A spinning laser scanner stands out of a cleaning robot's deck and needs a fixed guard. Datum: the scanner's axis and the deck's top face. Angles count from the robot's left.

- Scanner head: radius 31.5 mm, top at 21 mm. Its lens, 7.5 mm in diameter, looks out level at 11.5 mm through the full circle. At most a sixth of the view may be hidden.
- The deck has a 67 mm hole round the scanner, and pilots for 2.2 mm screws at radius 43.5, at -30, 90 and 210 degrees.
- A cover plate is fitted afterwards, from 3.6 to 5.6 mm above the deck, with a hole of 79 mm. It should hide the screws.
- The guard may rise to 30 mm.
- A hand may press on it with 50 N, and it meets furniture edges. It must not touch the spinning head.
- 60,000 pieces yearly.

Three posts join a roof to a ring on the deck. Each is at most 9 mm wide at radius 36.3, so together they hide 27 / 228 = 12 % of the view. The window between ring and skirt runs from 6 to 16.5 mm and clears the lens, which spans 7.75 to 15.25.

The roof is 2 mm thick, 2 mm above the head. Taken as a freely supported disc it sinks 1.7 mm under 50 N, so it should just stay clear. Since only three posts hold its edge, that is to be tested. PC-ABS takes knocks from furniture better than plain ABS.

The ring's outside radius is 39.2 mm, which leaves 0.3 mm to the cover plate, and it stands 0.4 mm above the plate to finish the joint. Three ears, 1.5 mm thick, reach out under the plate to the screws, so none show. They lie midway between the posts.

The skirt and ring lie at different radii, so the two mould halves meet in the windows and no slides are needed.

The model, in build123d:

```python
"""Turret cap. The origin is on the floor under the robot's centre, with +x to its left and +y to its rear: the scanner's axis stands at (0, -36) and the deck's top face lies at z = 77."""

import math
from build123d import *

RIB_DRAFT = 0.6
SMALL_CLEAR = 2.5
DECK = 77
PLATE_TOP = 82.6
TURRET_AT, TURRET_R, TURRET_SKIRT, TURRET_TOP, TURRET_RING_R = (0, -36), 36.3, 93.5, 102, 39.2
TURRET_POSTS = (-90, 30, 150)
TURRET_EAR_R, TURRET_EAR_T = 43.5, 1.5


def polar(r, angle, about=(0, 0)):
    return about[0] + r * math.cos(math.radians(angle)), about[1] + r * math.sin(math.radians(angle))


def disc(d, at=(0, 0)):
    return Face(Wire.make_circle(d / 2, Plane((*at, 0))))


def outline(*corners):
    """A closed outline. A corner is (x, y) or (x, y, radius); [x, y] is a point on an arc between its neighbours."""
    edges = []
    for k, corner in enumerate(corners):
        after, beyond = corners[(k + 1) % len(corners)], corners[(k + 2) % len(corners)]
        if isinstance(corner, tuple):
            edges.append(Edge.make_three_point_arc(corner[:2], tuple(after), beyond[:2]) if isinstance(after, list) else Edge.make_line(corner[:2], after[:2]))
    face = Face(Wire(edges))
    for x, y, r in (c for c in corners if len(c) == 3 and c[2]):
        face = face.fillet_2d(r, [face.vertices().sort_by_distance((x, y, 0))[0]])
    return face if face.normal_at().Z > 0 else -face


def rect(x0, x1, y0, y1, r=0):
    return outline((x0, y0, r), (x1, y0, r), (x1, y1, r), (x0, y1, r))


def patch(length, width, at=(0, 0), angle=0, r=0):
    return Pos(*at) * Rot(0, 0, angle) * rect(-length / 2, length / 2, -width / 2, width / 2, r)


def hull(a, ra, b, rb):
    """Two circles and their outer tangents."""
    way = math.degrees(math.atan2(b[1] - a[1], b[0] - a[0]))
    spread = math.degrees(math.acos((ra - rb) / math.dist(a, b)))
    return outline(polar(ra, way + spread, a), list(polar(ra, way + 180, a)), polar(ra, way - spread, a), polar(rb, way - spread, b), list(polar(rb, way, b)), polar(rb, way + spread, b))


def prism(face, z0, z1, lean=0):
    """The outline is true at z0, and its walls lean in toward z1."""
    solid = Solid.extrude(Pos(0, 0, z0) * face.face(), (0, 0, z1 - z0))
    walls = [f for f in solid.faces() if abs(f.center().Z - z0) > 1e-4 and abs(f.center().Z - z1) > 1e-4]
    return solid.draft(walls, Plane((0, 0, z0), z_dir=(0, 0, z1 - z0)), lean) if lean else solid


def turned(*profile, at=(0, 0), start=0, sweep=360):
    """A profile in (r, z), revolved."""
    return Pos(*at) * Rot(0, 0, start) * Solid.revolve(Plane.XZ * outline(*profile), sweep, Axis.Z)


def several(items):
    return list(items) if isinstance(items, list) else [items]


def pad(faces, z0, z1, lean=0):
    add([prism(face, z0, z1, lean) for face in several(faces)])


def pocket(faces, z0, z1, lean=0):
    cut([prism(face, z0, z1, lean) for face in several(faces)])


def cut(solids):
    add(solids, mode=Mode.SUBTRACT)


def discs(d, places):
    return [disc(d, at) for at in places]


TURRET_EARS = [polar(TURRET_EAR_R, a + 60, TURRET_AT) for a in TURRET_POSTS]

with BuildPart() as cap:
    add(turned((0, TURRET_TOP), (TURRET_R - 0.3, TURRET_TOP, 3.5), (TURRET_R, TURRET_SKIRT), (TURRET_R - 2, TURRET_SKIRT), (TURRET_R - 2.3, TURRET_TOP - 2, 1.5), (0, TURRET_TOP - 2), at=TURRET_AT, start=90))
    add(turned((TURRET_R + 0.9, DECK), (TURRET_RING_R, DECK), (TURRET_RING_R - 0.1, PLATE_TOP + 0.4, 0.8), (TURRET_R + 0.7, PLATE_TOP + 0.4), at=TURRET_AT, start=60))
    posts = turned((TURRET_R - 1.4, DECK), (TURRET_R + 0.9, DECK), (TURRET_R + 0.7, PLATE_TOP + 0.4), (TURRET_R, TURRET_SKIRT), (TURRET_R - 2, TURRET_SKIRT), at=TURRET_AT, start=90)
    add([posts & prism(patch(10, 9, polar(TURRET_R, a, TURRET_AT), a), TURRET_SKIRT, DECK, RIB_DRAFT) for a in TURRET_POSTS])
    pad([hull(ear, 3, polar(TURRET_RING_R - 1, a + 60, TURRET_AT), 4) - disc(2 * TURRET_RING_R - 2, TURRET_AT) for ear, a in zip(TURRET_EARS, TURRET_POSTS)], DECK, DECK + TURRET_EAR_T)
    pocket(discs(SMALL_CLEAR, TURRET_EARS), DECK - 1, DECK + 3)

result = cap.part
```
